- This cover finishes the top of a small drone's tail. Light from two lamps below it must get out, and warm air too.
- Datum: hull centre plane x = 0, tail toward +y, z up.
- Seat: flat at z 39.2, on a shell 1.1 mm thick. It is bounded by a step at y = 48.4 for |x| < 18.8, by lines from (±18.8, 35.1) to (±30, 52.6), by sides that run in from |x| = 25 at y = 46 to 22 at y = 70, and by a tail edge that bows out to y = 72.3.
- Two blocks of the shell's rim stand on the seat at |x| 8.9 to 17, aft of y = 70.1 (inner end) and 69.1 (outer end), up to z 42.
- Openings in the seat: two 3.8 mm holes at (±13, 58.8), and a window |x| < 8.5, y 51.8 to 61.6.
- Under the shell: lamp board 0.8 thick, diodes at (±5, 58.8), holes for 1.4 x 4 mm screws at (±13, 58.8).
- 200,000 a year; handling loads only.

The lamp board's screws already pass the two holes in the shell, so they can hold this cover as well. It is moulded in ABS with two 3.5 mm bosses that reach down through the holes. They end 0.15 mm short of the shell's inner face. The screws therefore pull the board against the shell and not against the boss ends.

A plate 1.1 mm thick lies on the seat. Two rails rise from it to about z 43 and fall toward the tail. They are hollow below with walls of 1.1 to 1.4 mm, so that they do not sink. Notches with 0.1 mm of room take the blocks of the rim. A hollow that ends at y 68 leaves end walls of up to 1.9 mm before the notches and a solid strip, 1.6 to 1.8 mm thick, between the rails, and these can sink. So the hollow runs on under a 1.1 mm roof, to 1.1 mm from the notches and, between them, to y 70.5, which is 1.1 to 1.5 mm from the tail edge.

Between the rails lie seven louvres, 1 mm wide at 2.3 mm pitch. A floor 0.6 mm down closes their middle from y 51.8 to 58.5. Light leaves at the open rear ends, above the diodes, and air at both ends. Each boss is topped by a round, recessed eye. A solid eye, 8.3 mm across, is 2.3 mm thick under the recess, twice the plate's 1.1 mm, and thicker still under the dome, so its face sinks. A ring of 6.1 mm outer diameter is therefore cored round each boss from below, up to z 41.4, and the pilot hole runs on to z 42.6; that leaves about 1.1 mm under the recess and at the eye's side. Under the dome, round the root of the boss, the eye is still up to 1.8 mm thick, so a slight sink can show there.

CAD program (build123d, mm):

```python
"""Tail trim."""

import math
from functools import cache
from build123d import *

WALL = 1.1
THIN = 1.0  # wall of small covers and floors
DRAFT = 1.0
PIN_DRAFT = 0.75
SMALL, LARGE = 1.4, 1.7  # tapping screws
PILOT = {SMALL: 1.1, LARGE: 1.35}
HIP_Z = 40.2
SPINE_END = 47.8
TRIM_Z = HIP_Z - THIN
TRIM = [(0, SPINE_END + 0.7), (18.9, SPINE_END + 0.7), (18.9, 37.2), (20, 37.2), (24.6, 44.4), (21.6, 70, 4.5), (0, 72.6, 90)]  # the front tips are blunt
EYE_X, EYE_Y = 13, 58.8
LOUVRES, LOUVRE_PITCH, LOUVRE_DEPTH = 7, 2.3, 0.6
RAIL_ENDS = [[(s * 8.9, 70.1), (s * 17, 69.1), (s * 17, 75), (s * 8.9, 75)] for s in (-1, 1)]  # where the rim of the tail rises to the trim's rails
CUT, KEEP = Mode.SUBTRACT, Mode.INTERSECT
FRONT = Plane.XZ  # sketches in (x, z); heights run toward the nose


def both(half):
    """The whole outline from its +x half."""
    return [*half, *[(-p[0], *p[1:]) for p in reversed(half) if p[0]]]


def oblong(x0, x1, y0, y1, r=0):
    return [(x0, y0, r), (x1, y0, r), (x1, y1, r), (x0, y1, r)]


def corners_of(points):
    """Each corner with its radius and the directions of the sides that meet there."""
    at = [Vector(*p[:2]) for p in points]
    return [(b, p[2] if len(p) > 2 else 0, (b - a).normalized(), (c - b).normalized()) for p, a, b, c in zip(points, at[-1:] + at, at, at[1:] + at[:1])]


def inset(points, by):
    """The outline moved inward."""
    hand = math.copysign(1, sum(a[0] * b[1] - b[0] * a[1] for a, b in zip(points, points[1:] + points[:1])))
    moved = []
    for at, r, before, after in corners_of(points):
        p = at + Vector(0, 0, hand).cross(before + after) * (by / (1 + before.dot(after)))
        moved.append((p.X, p.Y, r and max(r - by * math.copysign(1, hand * before.cross(after).Z), 0.15)))
    return moved


def sketch(points, height=0, on=Plane.XY):
    """A polygon with rounded corners."""
    runs = []
    for at, r, before, after in corners_of(points):
        half = math.acos(min(before.dot(after), 1)) / 2
        reach = r * math.tan(half)
        runs.append((at - before * reach, at + (after - before).normalized() * (r / math.cos(half) - r), at + after * reach) if r else (at,))
    edges = []
    for run, following in zip(runs, runs[1:] + runs[:1]):
        edges += [Edge.make_three_point_arc(*run)] if len(run) == 3 else []
        edges.append(Edge.make_line(run[-1], following[0]))
    return on.offset(height) * Face(Wire(edges))


def slope(length, draft):
    return abs(length) * math.tan(math.radians(draft))


def drafted(points, z0, z1, draft=DRAFT, on=Plane.XY):
    """An outline at z0 that narrows by its draft on the way to z1."""
    return Solid.make_loft([sketch(p, z, on).outer_wire() for p, z in ((points, z0), (inset(points, slope(z1 - z0, draft)), z1))], ruled=True)


def pads(outlines, z0, z1, draft=DRAFT, on=Plane.XY, mode=Mode.ADD):
    """Feature: drafted pads or pockets."""
    add([drafted(points, z0, z1, draft, on) for points in outlines], mode=mode)


def pad(points, z0, z1, draft=DRAFT, on=Plane.XY, mode=Mode.ADD):
    pads([points], z0, z1, draft, on, mode)


def peg(x, y, d, z0, z1, draft=PIN_DRAFT, on=Plane.XY):
    """A round of diameter d at z0 that narrows by its draft on the way to z1."""
    base = Plane(on.from_local_coords((x, y, z0)), x_dir=on.x_dir, z_dir=on.z_dir * math.copysign(1, z1 - z0))
    return Solid.make_cone(d / 2, d / 2 - slope(z1 - z0, draft), abs(z1 - z0), base) if draft else Solid.make_cylinder(d / 2, abs(z1 - z0), base)


def pegs(places, d, z0, z1, draft=PIN_DRAFT, on=Plane.XY, mode=Mode.ADD):
    """Feature: drafted bosses or holes."""
    add([peg(x, y, d, z0, z1, draft, on) for x, y in places], mode=mode)


def holes(places, d, z0, z1, draft=0, on=Plane.XY):
    pegs(places, d, z0, z1, draft, on, CUT)


def pilots(places, screw, z0, z1, on=Plane.XY):
    """Feature: cored holes for tapping screws, entered at z0."""
    holes(places, PILOT[screw], z0, z1, PIN_DRAFT, on)


def domes(places, d, z, rise, on=Plane.XY):
    """Feature: ball caps that stand on the height z."""
    r = (d * d / 4 + rise * rise) / (2 * rise)
    cap = Solid.make_sphere(r, angle1=math.degrees(math.asin(1 - rise / r)))
    add([on.location * Pos(x, y, z + rise - r) * cap for x, y in places])


TAIL_EYES = [(-EYE_X, EYE_Y), (EYE_X, EYE_Y)]


def trim_hump(wall, y0, y1):
    """The rails and the valley between them, falling toward the tail."""
    def section(y):
        top = 43 - 0.05 * (y - SPINE_END) - wall
        return both([(16.7 - wall, TRIM_Z - bool(wall)), (15.4 - wall, top), (10.3 + wall / 2, top), (9 + wall / 2, top - 1)]), -y
    return Solid.make_loft([sketch(*section(y), FRONT).outer_wire() for y in (y0, y1)], ruled=True)


@cache
def make_tail_trim():
    with BuildPart() as trim:
        add(trim_hump(0, SPINE_END - 1, 75))
        pad(both(TRIM), TRIM_Z, 45, 2, mode=KEEP)
        pad(both(TRIM), TRIM_Z, HIP_Z + 0.1, 2)
        ends = [drafted(inset(end, -0.1 - WALL), TRIM_Z - 2, 45, -PIN_DRAFT) for end in RAIL_ENDS]  # the hollow leaves a wall round each notch
        add(trim_hump(WALL, SPINE_END + 1.9, 70.5).cut(*ends), mode=CUT)
        pegs(TAIL_EYES, 8.3, HIP_Z, 43.4, 2)
        holes(TAIL_EYES, 6, 43.4, 42.5, 10)
        pegs(TAIL_EYES, 5, 42.5, 42.8, 20)
        domes(TAIL_EYES, 3.9, 42.8, 1)
        for k in range(LOUVRES):
            x = (k - LOUVRES // 2) * LOUVRE_PITCH
            pad(oblong(x - 0.5, x + 0.5, SPINE_END + 2.2, 62.3 - x * x / 30), TRIM_Z, 44, -DRAFT, mode=CUT)
        floor = trim_hump(LOUVRE_DEPTH, SPINE_END, 64) - trim_hump(LOUVRE_DEPTH + THIN, SPINE_END - 1, 65)  # the louvres are open only at their ends
        add(floor & drafted(oblong(-8, 8, SPINE_END + 4, EYE_Y - 0.3), 44, TRIM_Z))
        pads([inset(end, -0.1) for end in RAIL_ENDS], TRIM_Z, 45, 0, mode=CUT)
        holes(TAIL_EYES, 6.1, TRIM_Z, 41.4, PIN_DRAFT)  # cores the eyes round their bosses, against sinking
        pegs(TAIL_EYES, 3.5, TRIM_Z - WALL + 0.15, 41.5, -PIN_DRAFT)
        pilots(TAIL_EYES, SMALL, TRIM_Z - WALL, 42.6)
    return trim.part


result = make_tail_trim()
```
